- Houses the board that reads a robot's joint sensors. It rides on the turning column, in dust and splashes.
- Datum: underside of the box, centre of its plan.
- Column: milled pad with four M6 threads on a 40 x 70 mm pattern, centred at x = 45.
- Board: 156 x 80 mm, centred at y = 14, its underside 16 mm up, four M3 screws on 146 x 70 mm.
- Seven cables enter at the −Y side through a split frame: opening 130 x 20 mm, centred 23 mm up, two M4 screws 146 mm apart, 22 mm up.
- Inside that opening, a rail for the cable screens: two M4 screws at x = ±64, y = −54. It must be earthed to the column.
- Flat 3 mm lid on four M4 screws, with a 2 mm round sealing cord.
- Room on the column: 220 x 150 mm, 80 high. 200 a year.

The box must be tight, earth the screens and hold several threads in its floor and walls. Milled from solid 6061 it has no seams, and bare faces under the box and the rail carry the screens' current to the column. Twelve screw holes do go right through the floor and the −Y wall. The M3 and M4 screws in them are therefore set in a thread locker that also seals, and the four M6 screws, which stand in clearance holes, need sealant under their heads.

It measures 196 x 134 x 54 mm, with 7 mm walls and an 8 mm floor. The wall takes a 3 mm groove with 2 mm of land on each side. The groove is 1.5 mm deep, so the lid squeezes the 2 mm cord by a quarter.

The pocket's corners have a 20 mm radius. That suits a stout cutter and leads the groove round inside the lid's screws, with 1.3 mm of metal between groove and thread. The screws therefore stay outside the seal. Two of the column's screws sit under the board, where the 8 mm gap clears their low heads.

The part in OpenSCAD (millimetres):

```openscad
// Converter box.

$fn = 96;
eps = 0.01;

M4_PITCH = 0.7;
M4_TAP_DRILL = 3.3;
M6_CLEARANCE = 6.6;

function grid(width, height, centre = [0, 0]) =
    [for (p = [[-1, -1], [1, -1], [1, 1], [-1, 1]])
        [centre[0] + p[0] * width / 2, centre[1] + p[1] * height / 2]];

RDC_SIZE = [196, 134];
RDC_HEIGHT = 54;
RDC_BOLTS = grid(40, 70, [45, 0]);
BOARD_CENTRE = [0, 14];
BOARD_LIFT = 16;
BOARD_SCREWS = grid(146, 70, BOARD_CENTRE);
ENTRY_HEIGHT = BOARD_LIFT + 6;
ENTRY_BOLTS = 146;
RDC_WALL = 7;
RDC_FLOOR = 8;
RDC_CORNER = 20;
RDC_SCREWS = grid(182, 120);
RDC_WINDOW = [130, 20];
WINDOW_CORNER = 7;
SEAL_GROOVE = [3, 1.5];  // width, depth
LID_THREAD = 11;
SCREEN_LINE = -54;
SCREEN_BOLTS = [for (side = [-1, 1]) [side * 64, SCREEN_LINE]];

module rectangle(size, radius) {
    offset(r = radius)
        square([size[0] - 2 * radius, size[1] - 2 * radius], center = true);
}

module converter_room(grown = 0) {
    rectangle([for (side = RDC_SIZE) side - 2 * (RDC_WALL - grown)], RDC_CORNER + grown);
}

module seal_groove() {
    width = SEAL_GROOVE[0];
    depth = SEAL_GROOVE[1];
    translate([0, 0, RDC_HEIGHT - depth])
        linear_extrude(depth + eps)
            difference() {
                converter_room((RDC_WALL + width) / 2);
                converter_room((RDC_WALL - width) / 2);
            }
}

// Holes go down from z = 0.
module through_hole(d, depth) {
    translate([0, 0, -depth - eps])
        cylinder(d = d, h = depth + 2 * eps);
}

// An M4 thread with the drilled run-out under it.
module blind_m4(thread) {
    depth = thread + 3 * M4_PITCH;
    translate([0, 0, -thread])
        cylinder(d = 4, h = thread + eps);
    translate([0, 0, -depth])
        cylinder(d = M4_TAP_DRILL, h = depth);
}

module at(places, z) {
    for (p = places)
        translate([p[0], p[1], z])
            children();
}

difference() {
    linear_extrude(RDC_HEIGHT)
        rectangle(RDC_SIZE, 6);

    seal_groove();

    translate([0, 0, RDC_FLOOR])
        linear_extrude(RDC_HEIGHT - RDC_FLOOR + eps)
            converter_room();

    // window
    translate([0, 0, ENTRY_HEIGHT + 1])
        rotate([90, 0, 0])
            linear_extrude(RDC_SIZE[1] / 2 + eps)
                rectangle(RDC_WINDOW, WINDOW_CORNER);

    // floor screws
    at(RDC_BOLTS, RDC_FLOOR)
        through_hole(M6_CLEARANCE, RDC_FLOOR);

    // board screws
    at(BOARD_SCREWS, RDC_FLOOR)
        through_hole(3, RDC_FLOOR);

    // lid screws
    at(RDC_SCREWS, RDC_HEIGHT)
        blind_m4(LID_THREAD);

    // entry screws
    for (s = [-1, 1])
        translate([s * ENTRY_BOLTS / 2, -RDC_SIZE[1] / 2, ENTRY_HEIGHT])
            rotate([90, 0, 0])
                through_hole(4, RDC_WALL + 1);

    // rail screws
    at(SCREEN_BOLTS, RDC_FLOOR)
        through_hole(4, RDC_FLOOR);
}
```
